This is the front wall of a small vibrating hopper that stores about a litre of loose metal parts, some 5 kg, and lets them out along a chute; 200 a year, with no rust or paint allowed on the parts. Heights count from the chute's floor, widths from its middle: the hopper's side walls end flush with this wall, 172 mm apart outside from height 138 down to 95, then closing to 64 mm at height 57, where the chute's own walls begin, 60 mm apart inside. A sliding gate, 58 mm wide, lies on the wall's front and closes the outlet down to a set gap; its four M4 screws sit at ±19.5 mm, at heights 64 and 92.

A flat wall needs no bends, so it is laser-cut from 2 mm stainless 304, tumbled, welded in place and passivated. The outline follows the outside of the side walls, which puts the weld on an outside edge that the torch can reach.

Below the neck a tongue 59.8 mm wide drops between the chute's walls with 0.1 mm on each side. It centres the wall for welding and closes the gap there. It stops 38 mm above the floor, and the gate closes the rest down to its set gap.

The gate's screws need threads that 2 mm of sheet can't give. Four 5.4 mm holes take self-clinching M4 nuts, pressed in from the inside before welding. They must be the hardened stainless kind, since ordinary ones don't bite into 304. The gate then slides on a flat face.

CAD program (build123d, mm):

```python
"""Hopper front, seen from the gate's side: y is up, and the chute's floor lies at y = 162. The inside face is z = 0, the gate's face z = 2."""

import math
from build123d import *

BASE_Z = 38
VIBRATOR_SIZE = (100, 130, 120)
HOPPER_T = 2
HOPPER_W = 172
HOPPER_TOP = 300
HOPPER_SLOPE = 55
CHUTE_W = 64
CHUTE_WALL = 59
HOPPER_MOUTH = 200
CHUTE_Z = BASE_Z + VIBRATOR_SIZE[2] + HOPPER_T
HOPPER_NECK = CHUTE_Z + CHUTE_WALL
HOPPER_SHOULDER = HOPPER_NECK + (HOPPER_W - CHUTE_W) / 2 / math.tan(math.radians(HOPPER_SLOPE))
GATE_SCREWS = [(x, z) for x in (-19.5, 19.5) for z in (226, 254)]
CLINCH = {3: (4.2, 6.3, 1.5), 4: (5.4, 7.9, 2)}     # self-clinching nuts: hole, body, height
ADD, CUT = Mode.ADD, Mode.SUBTRACT
STANDING = (Align.CENTER, Align.CENTER, Align.MIN)


def level(points, z, origin=(0, 0)):
    return [(origin[0] + x, origin[1] + y, z) for x, y in points]


def boss(d, z0, z1, at=((0, 0),), mode=ADD):
    with Locations(*level(at, min(z0, z1))):
        Cylinder(d / 2, abs(z1 - z0), align=STANDING, mode=mode)


def prism(points, z0, z1, plane=Plane.XY, mode=ADD):
    """A polygon, extruded; a third number on a corner is its radius."""
    with BuildSketch(plane.offset(z0)) as outline:
        Polygon(*[p[:2] for p in points], align=None)
        for x, y, r in (p for p in points if len(p) == 3):
            fillet(outline.vertices().sort_by_distance((x, y, 0))[0], r)
    extrude(outline.sketch, z1 - z0, dir=plane.z_dir, mode=mode)


def hopper_outline(*neck):
    half = [(HOPPER_W / 2, HOPPER_TOP), (HOPPER_W / 2, HOPPER_SHOULDER), (CHUTE_W / 2, HOPPER_NECK), *neck]
    return [(-x, z) for x, z in half] + half[::-1]


with BuildPart() as wall:
    tongue = CHUTE_W / 2 - HOPPER_T - 0.1
    prism(hopper_outline((tongue, HOPPER_NECK), (tongue, HOPPER_MOUTH)), 0, HOPPER_T)
    boss(CLINCH[4][0], 0, HOPPER_T, GATE_SCREWS, CUT)

result = wall.part
```
